- Job: close an opening in the floor of a delivery robot from below, carry three motor driver boards, and pass their heat to the air outside. It must come down with the boards on it.
- Datum: the opening's centre, on the floor's underside; x forward, y left.
- Opening: 216 mm along x, 204 mm along y.
- Eight M4 standoffs end 4 mm below the floor, at (±70, ±115) and (±121, ±62). A 6 mm foam seal fills that gap.
- Boards: 68 × 200 mm, centred at x -72, 0 and 72. Each has holes at (±29, ±95), (29, 0) and (-29, -14) from its own centre. Under each lies a thermal pad of 48 × 166 mm, 6 mm thick, to be pressed to 5 mm.
- Screw heads hang from the floor: 10 mm across and 6 mm high at (123, ±30), 9.5 mm across and 2.75 mm high at (-124, ±22), 8 mm across and 3.5 mm high at (±48, ±109).
- Splashes, grit and salt from the road.
- Yearly need: 250.

The part is cover, board carrier and heat sink in one, so I make it a flat plate of 3 mm 5052-H32, which conducts well and resists salt. With no bends, the laser does all the shaping, and powder coat protects it.

It measures 254 × 242 mm, so it laps the opening by 19 mm all round for the foam and the screws. Eight 4.5 mm holes match the standoffs. These stop the plate 4 mm under the floor and squeeze the 6 mm foam by a third.

The screw heads at the front end would foul the plate, and the lower ones at the rear would stand in the seal, so each end has a notch 76 mm wide and 10 mm deep. That still leaves 9 mm of lap for the seal. The four heads along the sides are 3.5 mm high and clear the plate by 0.5 mm; the foam has holes for them. Eighteen holes of 4.2 mm take pressed-in M3 standoffs, six for each board, so the boards are screwed down from above. They hold each board 5 mm above the plate, and its thermal pad carries the heat across.

CAD program (CadQuery, mm):

```python
"""Driver tray. X is forward, Y left and Z up from its lower face; the opening's centre is at x = 114, and the floor's underside at z = 7."""

import cadquery as cq

SIDES = (-1, 1)  # right, left
CLEAR = {3: 3.4, 4: 4.5, 5: 5.5, 6: 6.6, 8: 9, 10: 11}
CLINCH_HOLE = {3: 4.2, 4: 5.4, 5: 6.4, 6: 8.7}
SHEET = 3
DRIVER_X = (42, 114, 186)
DRIVER_SIZE = (200, 68)
BOARD_EDGE = 5
TRAY_OPENING = (216, 204)
TRAY_LAP = 19
TRAY_SCREW_OUT = 13
TRAY_SCREW_PITCH = (140, 124)


def grid(size, centre=(0, 0)):
    return [(centre[0] + i * size[0] / 2, centre[1] + j * size[1] / 2) for i in SIDES for j in SIDES]


def board_holes(size, centre=(0, 0)):
    return grid((size[0] - 2 * BOARD_EDGE, size[1] - 2 * BOARD_EDGE), centre)


DRIVER_HOLES = board_holes(DRIVER_SIZE) + [(0, DRIVER_SIZE[1] / 2 - BOARD_EDGE), (14, BOARD_EDGE - DRIVER_SIZE[1] / 2)]
DRIVER_POSTS = [(x + v, -u) for x in DRIVER_X for u, v in DRIVER_HOLES]
TRAY_AT = (DRIVER_X[1], 0)
TRAY_SCREWS = grid((TRAY_SCREW_PITCH[0], TRAY_OPENING[1] + 2 * TRAY_SCREW_OUT), TRAY_AT) + grid((TRAY_OPENING[0] + 2 * TRAY_SCREW_OUT, TRAY_SCREW_PITCH[1]), TRAY_AT)


def tray_blank():
    """Its ends are notched round the screw heads that hang from the floor."""
    length, width = (size + 2 * TRAY_LAP for size in TRAY_OPENING)
    notches = (
        cq.Workplane("XY", origin=(*TRAY_AT, 0))
        .pushPoints([(end * length / 2, 0) for end in SIDES])
        .rect(20, 76)
        .extrude(SHEET)
        .edges("|Z")
        .fillet(5)
    )
    return (
        cq.Workplane("XY", origin=(*TRAY_AT, 0))
        .rect(length, width)
        .extrude(SHEET)
        .edges("|Z")
        .fillet(11 + TRAY_LAP)
        .cut(notches)
    )


result = (
    tray_blank()
    .faces(">Z")
    .workplane(origin=(0, 0, 0))
    .pushPoints(DRIVER_POSTS)
    .hole(CLINCH_HOLE[3])
    .faces(">Z")
    .workplane(origin=(0, 0, 0))
    .pushPoints(TRAY_SCREWS)
    .hole(CLEAR[4])
)
```
